- Hangs one side of a robot gripper on its wrist pin and on the rod that keeps it level.
- Datum: wrist axis, x forward, z up; mm.
- Pins: M3 screws from the outer side at (0, 0) and at (9.75, 16.9). Both end in this part.
- It stands upright between two level plates, 3 thick, at z −4.25 to −1.25 and 1.25 to 4.25. Screws draw them together onto a servo's ears, 2.5 thick, which must always be clamped first.
- Openings for this part: lower plate x −9 to 8.5, upper plate x −9 to 6, each with 0.1 to spare at both ends.
- Across its thickness there is 3.6 between the servo's case and the openings' outer edge.
- The plates' screws pass at x −13.8 and 16.5.
- The wrist pin passes between the plates in a groove across the inner face of each, 2.1 wide and 0.3 deep.
- Load: 1 N at the upper pin; gripper and block weigh 0.4 N.
- 3,000 a year.

Two pins in one plane and 3.6 mm of width suggest a 3 mm sheet piece on edge. I cut it from acrylic by laser.

The body fills both openings: 17.5 mm long in the lower plate and 15 mm in the upper. A tab at each end reaches to x ±12 between the plates, and so locks the block in without a fastener. The tabs are 2.3 mm high against the ears' 2.5, so the plates always reach the servo first. At the rear they clear the screw by 0.3 mm.

An arm rises to the upper pin and ends in an eye of 3.9 mm radius. Its neck is 4.6 mm wide. With 1 N acting 12 mm away, the stress is 12 / (3 × 4.6² / 6) = 1.1 MPa.

Both holes are 2.6 mm, for screws that form their own threads, since the servo leaves no room for nuts.

The model, in CadQuery:

```python
"""Ear block, lying flat as it is cut: origin on the wrist axis, x forward, y up (the brief's z), z through the sheet to the outer side."""

from math import cos, radians, sin
import cadquery as cq

T = 3  # measured for each batch of sheet, which may be 2.8 to 3.2; the block's height follows it
PLAY = 0.2  # of the tabs between the two plates
PILOT = 2.6  # an M3 screw forms its own thread
EAR_T = 2.5
EAR_SIDE, EAR_ANGLE = 19.5, 60
BLOCK_HALF, BLOCK_TAB, BLOCK_H = 6, 12, EAR_T + 2 * T
BLOCK_TAB_H = EAR_T - PLAY  # captive between the two plates, which always squeeze the servo's ears first
EAR_BLOCK_FRONT, EAR_BLOCK_REAR, EAR_EYE_R = 8.5, -9, 3.9
EAR_THROAT, EAR_NAPE = [(4.4, 5.4), (4.4, 6.3)], (-3.4, 5.5)


def polar(length, angle, start=(0, 0)):
    return start[0] + length * cos(radians(angle)), start[1] + length * sin(radians(angle))


TO_EAR = polar(EAR_SIDE, EAR_ANGLE)

top = BLOCK_H / 2
head = [polar(EAR_EYE_R, angle, TO_EAR) for angle in (-105, 22.5, 150)]
back = polar(12, EAR_ANGLE + 180, head[2])

block = (
    cq.Workplane("XY")
    .polyline([
        (EAR_BLOCK_REAR, top),
        (EAR_BLOCK_REAR, -top),
        (EAR_BLOCK_FRONT, -top),
        (EAR_BLOCK_FRONT, 0),
        (BLOCK_HALF, 0),
        (BLOCK_HALF, top),
        *EAR_THROAT,
        head[0],
    ])
    .threePointArc(head[1], head[2])
    .lineTo(*back)
    .threePointArc(EAR_NAPE, (EAR_BLOCK_REAR, top))
    .close()
    .extrude(T)
)
tabs = cq.Workplane("XY").rect(2 * BLOCK_TAB, BLOCK_TAB_H).extrude(T)
holes = cq.Workplane("XY").pushPoints([(0, 0), TO_EAR]).circle(PILOT / 2).extrude(T)

result = block.union(tabs).cut(holes)
```
